Each long leg of a folding table swings on a shoulder screw, and this piece holds that screw under the table's side rail.

The datum is the underside of the rail's flange, with the inner face of its upright.
- The rail is steel angle with a 5 mm root radius; the upright reaches 27 mm below the datum. The piece is welded into this corner.
- The pivot axis is square to the upright and 42.3 mm below the datum.
- The screw has an M10 thread 18 mm long. Its shoulder seats on the piece's inboard face, 10 mm in from the upright's inner face.
- A thin M10 nut, 16 mm across flats and 5 mm high, locks the thread from the outboard side and needs room for a spanner.
- The leg loads the shoulder 15.8 mm from that seat, with 750 N along the rail and 440 N upward.
- 4,000 a year.

A flat lug does this job. It is laser cut from 10 mm S355 plate, tapped M10 while flat, and welded into the rail. The 18 mm thread then passes 10 mm of lug and the 5 mm nut, with 3 mm to spare.

The lug runs from the flange to 15 mm below the axis, 57.3 mm in all. The nut's corners clear the upright by about 6 mm, so a spanner can turn.

One top edge is bevelled 6 mm. A square edge would foul the rail's 5 mm root and hold the lug off the corner.

At 25 mm wide, the section through the hole keeps 15 mm of steel. The upward force bends it with 440 x 20.8 = 9.2 N·m, about 37 MPa, and the force along the rail twists it with 750 x 20.8 = 15.6 N·m, about 24 MPa of shear. Both are low. The lower corners are rounded to 6 mm.

The model, in FreeCAD:

```python
"""Pivot lug. The origin is on the pivot axis, in the inboard face.

x runs along the rail, y up to the flange's underside at PIVOT_DROP, z outboard to the upright's inner face at LUG_T.
"""

import math

import FreeCAD as App
import Part
from FreeCAD import Vector

HEIGHT = 805
TOP_T = 3.8
UNDER = HEIGHT - TOP_T
ANGLE_T = 3
ROOT_R = 5  # EN 10056 root of the rolled angle, which the lug's bevel clears
TUBE = 28
SLOPE = 50
FOOT = 500
PIVOT = 475
LUG_W, LUG_T, LUG_R, LUG_END = 25, 10, 6, 15
LUG_BEVEL = ROOT_R + 1
M10 = 10
RUN, RISE = math.cos(math.radians(SLOPE)), math.sin(math.radians(SLOPE))
CROSSING = Vector(0, 0, FOOT * RISE + TUBE / 2 * RUN)
LONG_LEG = App.Placement(CROSSING, App.Rotation(Vector(0, 1, 0), -SLOPE))  # x up the leg, z out of its upper face
PIVOT_AT = LONG_LEG.multVec(Vector(PIVOT, 0, 0))
PIVOT_DROP = UNDER - ANGLE_T - PIVOT_AT.z


def tapped_lug(width, drop, back=0):
    lug = Part.makeBox(width, LUG_END + drop, LUG_T, Vector(-back - width / 2, -LUG_END, 0))
    corners = [
        e for e in lug.Edges
        if abs(e.CenterOfMass.y + LUG_END) < 1e-4 and abs(e.CenterOfMass.z - LUG_T / 2) < 1e-4
    ]
    lug = lug.makeFillet(LUG_R, corners)
    return lug.cut(Part.makeCylinder(M10 / 2, LUG_T + 2, Vector(0, 0, -1)))  # tapped for the shoulder screw


lug = tapped_lug(LUG_W, PIVOT_DROP)
top = [
    e for e in lug.Edges
    if abs(e.CenterOfMass.y - PIVOT_DROP) < 1e-4 and abs(e.CenterOfMass.z - LUG_T) < 1e-4
]
lug = lug.makeChamfer(LUG_BEVEL, top)  # in the root of the rail

result = lug
Part.show(result)
```
